The chest frame of a small humanoid has a front and a rear member, and this is that member: it joins both shoulder servos to the waist servo below. Datum: the middle of the shoulder line, x sideways, y forward, z up. The shoulder cases fill x 38 to 70 on each side, y ±16, z 11.5 to -38.5. Their outer faces have M2 threads at y ±13.5, z -8 and -32, beside a crown 20 wide. The waist axis runs along y at z -52. Behind it is a horn face at y -20.5 with four M2 threads on a 16 mm circle; in front, a 7.92 mm pivot bush. A circuit board 75 x 37, centred at z -9.75, enters from behind. Shells need M2 threads at x ±44.3, z -26 and screw passages at x ±17, z 14.3. The waist stalls at 1.39 N m. 50 a year.

The member is a wide, flat frame that must reach three servos. I cut it from 1.5 mm 5052, fold a flange at each end and anodise it. The flanges lie on the shoulder servos' outer faces, with two screws each, and stop 0.3 mm short of the crown.

A tongue with a 12 mm end radius runs down to the waist axis. It has both the four horn holes and an 8 mm bush hole, so one shape serves front and rear.

The window is 82 x 39.5 mm, so the board passes through it. It leaves a lower bar 6.5 mm high, which is bent most beside the tongue. At stall, 1.39 N m over 82 mm loads each end with 17 N. At the tongue's edge, 24 mm in, that is 0.41 N m on 10.6 mm³, or 39 MPa against about 193 at yield.

Two smaller openings, 15 x 15.5 mm, pass wires at the sides.

The model, in build123d:

```python
"""Chest plate. The rear one; the front one is the same piece. Its tongue is a cheek of the waist joint"""

import math
from build123d import *

SHEET = 1.5  # 5052 sheet of yokes and frames; bends have an inside radius of one thickness
THIN = 1.0  # 5052 sheet of plates that lie inside a shell
WALL = 1.5  # shells
GAP = 0.3  # between a shell and what it hides
SLIP = 0.05  # each side of a servo that goes in between two faces
M2 = 2.0
M2_CLEAR = 2.4
TAPPING_CLEAR = 2.5
CASE = 16.0
CROWN = 10.0
CROWN_TOP = 17.5
ROW = 13.5
PITCH = 8.0
HORN_FACE = 20.5
HORN_CIRCLE = 16.0
HORN_HOLE = HORN_CIRCLE / 2 * math.sqrt(0.5)
GRIP = CASE + SLIP  # inner face of a bracket or pad on the flanges
ROOM = CROWN_TOP + GRIP - CASE + 0.25  # inner face of a shell
SKIN = ROOM + WALL
CHEEK, HUB = HORN_FACE + SHEET, 12.0  # outer face and end radius of a yoke's cheek
IDLER_BORE = 8.0
WAIST_UP = 52.0
SHOULDER_X, SHOULDER_REACH = 103.0, 22.5
SPOOL_L = 4.5
SHOULDER_SERVO_X = SHOULDER_X - SHOULDER_REACH - SHEET - SPOOL_L - HORN_FACE
HIP_SKIN = SKIN + SHEET - THIN
CHEST_W = SHOULDER_SERVO_X + SPOOL_L + HIP_SKIN
FRAME_Z, FRAME_WINDOW = (-36.0, 18.5), (41.0, -29.5, 10.0)
CHEST_SCREWS, LUG_SCREWS = [(x, -26.0) for x in (-44.3, 44.3)], (17.0, 14.3)  # M2 threads for the shells; x and z of the screw passages above the window
FRAME_WAY = (47.5, 62.5, -31.0, -15.5)  # on each side, for the wires of the battery socket and the switches
X = Vector(1, 0, 0)
Y = Vector(0, 1, 0)
SIDE = Plane.YZ
BACK = Plane.XZ
BOTH = (-1, 1)
CUT = Mode.SUBTRACT
ON_END = (Align.CENTER, Align.CENTER, Align.MIN)


def outline(plane, arcs, inset=0.0):
    """A sketch of arcs joined by their common tangents."""
    arcs = [(Vector(a[0], a[1]), a[2] - inset if a[2:] and a[2] else 0) for a in arcs]
    normals = [math.atan2((b - a).Y, (b - a).X) - math.acos((r - s) / (b - a).length) for (a, r), (b, s) in zip(arcs, arcs[1:] + arcs[:1])]
    on = lambda arc, angle: arc[0] + Vector(math.cos(angle), math.sin(angle)) * arc[1]
    with BuildSketch(plane) as sketch:
        with BuildLine():
            for k, arc in enumerate(arcs):
                start, end, way = normals[k - 1], normals[k], math.copysign(1, arc[1])
                if arc[1]:
                    ThreePointArc(on(arc, start), on(arc, start + way * (way * (end - start) % math.tau) / 2), on(arc, end))
                Line(on(arc, end), on(arcs[(k + 1) % len(arcs)], end))
        make_face()
    return sketch.sketch


def panel(u0, u1, v0, v1, r):
    """The arcs of a rectangle with round corners."""
    return [(u0 + r, v0 + r, r), (u1 - r, v0 + r, r), (u1 - r, v1 - r, r), (u0 + r, v1 - r, r)]


def plate(plane, arcs, start, end, inset=0.0, mode=Mode.ADD):
    """Extrudes an outline between two distances from its plane."""
    extrude(outline(plane.offset(start), arcs, inset), amount=end - start, dir=plane.z_dir, mode=mode)


def pins(plane, spots, d, start, end, mode=Mode.ADD):
    """Round bosses at spots of a plane, between two distances from it."""
    with Locations(plane.offset(min(start, end))), Locations(*spots):
        Cylinder(d / 2, abs(end - start), align=ON_END, mode=mode)


def holes(plane, spots, d, start, end):
    pins(plane, spots, d, start, end, CUT)


def bend(centre, first, second, length, sheet=SHEET):
    """A bend about an axis through centre, from the flat on its side first to the flat on its side second."""
    axis = first.cross(second).normalized()
    section = outline(Plane(centre, x_dir=axis, z_dir=axis.cross(first)), panel(-length / 2, length / 2, sheet, 2 * sheet, 0))
    revolve(section, Axis(centre, axis), first.get_angle(second))


def horn_spots(u=0.0, v=0.0):
    return [(u + a * HORN_HOLE, v + b * HORN_HOLE) for a in BOTH for b in BOTH]


def cheek_holes(plane, u, v, start, end):
    """Each cheek takes either a horn (four M2 on a 16 circle) or the idler bush."""
    holes(plane, horn_spots(u, v), M2_CLEAR, start, end)
    holes(plane, [(u, v)], IDLER_BORE, start, end)


def frame_way(s):
    return panel(*sorted((s * FRAME_WAY[0], s * FRAME_WAY[1])), *FRAME_WAY[2:], 4)


(low, high), flat, flange = FRAME_Z, SHOULDER_SERVO_X + CASE - SHEET, (FRAME_Z[0], -5)
half = [(17, low), (flat, low), (flat, flange[1]), (flat - 4, flange[1]), (42, high - 5, 5)]
with BuildPart() as frame:
    plate(BACK, [(0, -WAIST_UP, HUB)] + half + [(-a[0], *a[1:]) for a in reversed(half)], HORN_FACE, CHEEK)
    plate(BACK, panel(-FRAME_WINDOW[0], *FRAME_WINDOW, 2), HORN_FACE, CHEEK, mode=CUT)
    for s in BOTH:
        bend((s * flat, SHEET - HORN_FACE, sum(flange) / 2), -Y, s * X, flange[1] - flange[0])
        plate(SIDE, [(SHEET - HORN_FACE, flange[1]), (SHEET - HORN_FACE, flange[0]), (-CROWN - GAP - 2, flange[0] + 2, 2), (-CROWN - GAP - 2, flange[1] - 2, 2)], s * (flat + SHEET), s * (flat + 2 * SHEET))
        plate(BACK, frame_way(s), HORN_FACE, CHEEK, mode=CUT)
    holes(BACK, CHEST_SCREWS, M2, HORN_FACE, CHEEK)
    holes(SIDE, [(-ROW, -PITCH), (-ROW, -4 * PITCH)], M2_CLEAR, -CHEST_W, CHEST_W)
    cheek_holes(BACK, 0, -WAIST_UP, HORN_FACE, CHEEK)
    holes(BACK, [(s * LUG_SCREWS[0], LUG_SCREWS[1]) for s in BOTH], TAPPING_CLEAR, HORN_FACE, CHEEK)

result = frame.part
```
